Closing a welding positioner's cradle from above, this part ties its two cheeks together and roofs the table's gear and its pinion against fingers, spatter and dust; 300 are needed a year. In mm from the table's axis (right, rearward), the cheeks' inner faces are at ±202 from −71 to 150, and behind them a sheet guard's inner faces lie at −202, 182 and 235, held by M5 screws at 72, −56 and −184 across and 6 above the part's underside. A 100 mm bearing cup is pressed in from above on the axis, after which a 4 mm ring, 135.6 across with four M4 screws at radius 60.5, on the diagonals, closes the opening flush; the gear's hub turns 2 below the underside, the table's flange 27 above it, and the trunnions press the cheeks together here with about 1 kN (3.4 × 65 / 218).

The gear's hub runs 2 mm below the underside and the table's flange 27 mm above it, so the roof has to be flat: a 12 mm S235 plate, cut by laser and welded between the cheeks.

The 1 kN across it is slight. What sets the thickness is the M5 threads in the rear edge, which keep 3.5 mm of metal above and below, and the ring's recess, which leaves 8 mm for the M4 threads.

The opening is 106 mm, so the 100 mm cup and the tool that bores its seat pass with 3 mm all round. Left open, it would let grinding dust fall on the gear and bearing. The ring lies in a recess 136 mm wide and 4 mm deep, cut after welding with the bearing seats.

Behind the cheeks the plate runs on to 235 mm, over the pinion, and so serves as the guard's roof. On the right it steps in to 181.5 mm, which lets the guard's side slide past with 0.5 mm of play. Its rear corners are rounded to 4 mm to clear the guard's bends.

The model, in FreeCAD:

```python
"""Cradle top."""

import math

import FreeCAD as App
import Part
from FreeCAD import Vector

NY = Vector(0, -1, 0)
PZ = Vector(0, 0, 1)
PLATE = 12
COVER_T = 2
EDGE_THREAD = 14  # M5 in a plate's edge
CRADLE_HALF = 214
CRADLE_FRONT = -71
CHEEK_REAR = 150
CRADLE_IN = CRADLE_HALF - PLATE
TOP_HOLE, CLOSER_SEAT_D, CLOSER_T = 106, 136, 4  # the upper bearing's seat is bored and its cup pressed through this hole, which a flush ring closes
CLOSER_R = (TOP_HOLE + CLOSER_SEAT_D) / 4
CLOSER_SCREWS = [(CLOSER_R * math.cos(math.radians(45 + 90 * k)),
                  CLOSER_R * math.sin(math.radians(45 + 90 * k))) for k in range(4)]
GUARD_RIGHT = 184
GUARD_REAR = 237
GUARD_SCREWS = [72 - 128 * k for k in range(3)]
GUARD_PLAY = 0.5


def holes(shape, places, way, d, depth):
    return shape.cut([Part.makeCylinder(d / 2, depth, Vector(*at), way) for at in places])


right, rear = GUARD_RIGHT - COVER_T - GUARD_PLAY, GUARD_REAR - COVER_T
corners = [(-CRADLE_IN, CRADLE_FRONT), (CRADLE_IN, CRADLE_FRONT), (CRADLE_IN, CHEEK_REAR), (right, CHEEK_REAR),
           (right, rear), (-CRADLE_IN, rear)]
points = [Vector(x, y, 0) for x, y in corners]
p = Part.Face(Part.makePolygon(points + points[:1])).extrude(Vector(0, 0, PLATE))

# the two upright edges at the rear
rear_edges = [e for e in p.Edges
              if abs(e.CenterOfMass.y - rear) < 1e-6 and abs(e.CenterOfMass.z - PLATE / 2) < 1e-6]
p = p.makeFillet(2 * COVER_T, rear_edges)

p = holes(p, [(0, 0, 0)], PZ, TOP_HOLE, PLATE)
p = holes(p, [(0, 0, PLATE - CLOSER_T)], PZ, CLOSER_SEAT_D, CLOSER_T)
p = holes(p, [(x, y, 0) for x, y in CLOSER_SCREWS], PZ, 4, PLATE)
p = holes(p, [(x, rear, PLATE / 2) for x in GUARD_SCREWS], NY, 5, EDGE_THREAD)

result = p
Part.show(result)
```
